This is the backbone of a clock's mechanism: it joins a front and a rear frame and carries a balance that hangs on a fine ribbon. Datum: the ring's horizontal axis and its mid-plane.

- Each frame has two legs, left and right, 22 mm wide. Their outer faces are 128.96 mm apart, and their tips must stop 0.5 mm from the mid-plane. Each leg has a tapped M3 hole 7 mm from the mid-plane, at axis height.
- A bridge 20 mm wide lies inside the top, its upper face 64.5 mm above the axis. It has two tapped M3 holes, at 84° and 96°.
- The ribbon's head has a 3.96 mm shank and a 7 mm flange, which rests on the top.
- The balance's 5 mm tube passes through the bottom. A 14 mm collar below is clamped upward with 15 N for transport, and must seat squarely.
- Side panes leave 162 mm.
- 400 a year, on view.

Everything here is set from one axis, so a turned part suits it: C360 brass tube, 135 mm outside, 129 mm bore and 26 mm wide, polished and gilt.

Flat seats 22.4 mm wide are milled into the bore from both ends. They stop 0.5 mm short of the mid-plane, and the rib left between them is the ledge on which the legs' corners butt. That fixes the distance between the two frames without any setting. A broached flat, 20.4 mm wide, takes the bridge at 64.5 mm.

All six screws are countersunk M3, so their heads sink into the 3 mm wall.

At the bottom, a flat is milled 0.5 mm deep. It is 16.4 mm wide, so the 14 mm collar seats squarely even when the tube is a little off centre. The 8 mm hole there leaves 1.5 mm all round the tube. The top hole is 4.2 mm, for the ribbon head's shank.

CAD program (CadQuery, mm):

```python
"""Ring. Its horizontal axis is z, its mid-plane is z = 0, and +y is up."""

import cadquery as cq
from math import cos, radians, sin

RING_R, RING_BORE_R, RING_W, RING_SCREW_Y, TOP_SCREW_ANGLES = 67.5, 64.5, 26, 7, (84, 96)
BAND_W = 22
SEAT_PLAY = 0.4
LEDGE = 0.5
SEAT_R = 2.5
RING_FLAT_R = RING_R - 0.5  # a flat under the ring takes the collar squarely, even when the tube is off centre
TOP_BRIDGE_W = 20


def polar(r, angle):
    return r * cos(radians(angle)), r * sin(radians(angle))


def entry(point, outward):
    return cq.Workplane(cq.Plane(origin=point, normal=outward))


RING_SCREWS = [((side * RING_R, 0, z), (side, 0, 0)) for side in (-1, 1) for z in (-RING_SCREW_Y, RING_SCREW_Y)]
RING_SCREWS += [((*polar(RING_R, a), 0), (*polar(1, a), 0)) for a in TOP_SCREW_ANGLES]

# seats for the frames' legs
seat = (
    cq.Workplane("XY", origin=(0, 0, LEDGE))
    .box(2 * RING_BORE_R, BAND_W + SEAT_PLAY + 2 * SEAT_R, RING_W, centered=(True, True, False))
    .edges("|Z")
    .fillet(SEAT_R)
)
top_seat = cq.Workplane("XY").box(TOP_BRIDGE_W + SEAT_PLAY, RING_BORE_R, RING_W, centered=(True, False, True))
flat = cq.Workplane("XY", origin=(0, -RING_FLAT_R - 1, 0)).box(RING_R, 1, 2 * RING_W, centered=(True, False, True))

ring = (
    cq.Workplane("XY")
    .circle(RING_R)
    .circle(RING_BORE_R)
    .extrude(RING_W / 2, both=True)
    .cut(seat)
    .cut(seat.mirror("XY"))
    .cut(top_seat)
)
for screw in RING_SCREWS:
    ring = ring.copyWorkplane(entry(*screw)).cskHole(2 * 1.7, 2 * 2.8, 90, depth=5)

ring = (
    ring.cut(flat)
    .copyWorkplane(entry((0, -RING_R, 0), (0, -1, 0)))
    .hole(8, 5)  # the balance's tube passes through here
    .copyWorkplane(entry((0, RING_R, 0), (0, 1, 0)))
    .hole(4.2, 5)  # the suspension is let down through here
)

result = ring
```
